A planting arm swings on this pin, which stands on a 12 mm thick crank plate with a 16 mm bore; at six per machine, 72 are made a year. From the plate's outer face, the arm's bearing stack begins at 2.5 mm and is 40 mm long: two sealed bearings of 15 x 28 x 7 mm, whose inner rings measure 19.2 mm outside, with a spacer between them, all to be clamped endwise. The arm loads the middle of the stack with 590 N across the pin, and a side knock at its far end adds a tilting moment of 73 N m, in a place splashed with soil and water.

The tilting moment governs. The 590 N acts 20 mm from the journal's root and adds 12 N m at worst. On the solid 15 mm journal the section modulus is 331 mm³, so 85 N m gives about 257 MPa. I turn the pin from S355, which leaves a margin and still welds well to the crank.

A 15.9 mm spigot enters the plate's bore for 10 of its 12 mm. The last 2 mm are room for a plug weld from behind, out of the arm's way. A 22 mm collar seats on the plate and squares the pin.

That collar would rub on the bearing's seal, so an 18 mm shoulder stands 0.5 mm proud of it and touches the inner ring alone. The journal ends 0.3 mm short of the stack, so that a washer and an M6 screw clamp the rings and not the pin's end. The thread is 17 mm deep, and its drilling stops well short of the loaded root. The pin is zinc plated with its crank.

CAD program (CadQuery, mm):

```python
"""Lower crank pin."""

import cadquery as cq

CRANK_T = 12
PIN_HOLE = 16
ARM_HUB_L = 40
ARM_JOURNAL = 15
LOWER_X = 44
ARM_HUB_X = 58.5
PITCH = {3: 0.5, 4: 0.7, 5: 0.8, 6: 1, 8: 1.25, 10: 1.5, 12: 1.75, 16: 2}


def tapped(d, top, depth):
    """A blind thread, with the tap drill three pitches deeper."""
    core, deep = round(d - PITCH[d], 1), depth + 3 * PITCH[d]
    return (
        cq.Workplane("XZ")
        .polyline([(0, top), (d / 2, top), (d / 2, top - depth), (core / 2, top - depth),
                   (core / 2, top - deep), (0, top - deep - 0.3 * core)])
        .close()
        .revolve(360, (0, 0, 0), (0, 1, 0))
    )


collar = ARM_HUB_X - LOWER_X - CRANK_T
shoulder = 18
journal = ARM_JOURNAL
length = ARM_HUB_L

foot, end, spigot = 2 - CRANK_T, collar + length - 0.3, (PIN_HOLE - 0.1) / 2

result = (
    cq.Workplane("XZ")
    .polyline([(0, foot), (spigot, foot), (spigot, 0), (11, 0), (11, collar - 0.5), (shoulder / 2, collar - 0.5),
               (shoulder / 2, collar), (journal / 2, collar), (journal / 2, end), (0, end)])
    .close()
    .revolve(360, (0, 0, 0), (0, 1, 0))
    .faces("<Z").edges().chamfer(1)
    .faces(">Z").edges().chamfer(0.5)
    .cut(tapped(6, end, 17))
)
```
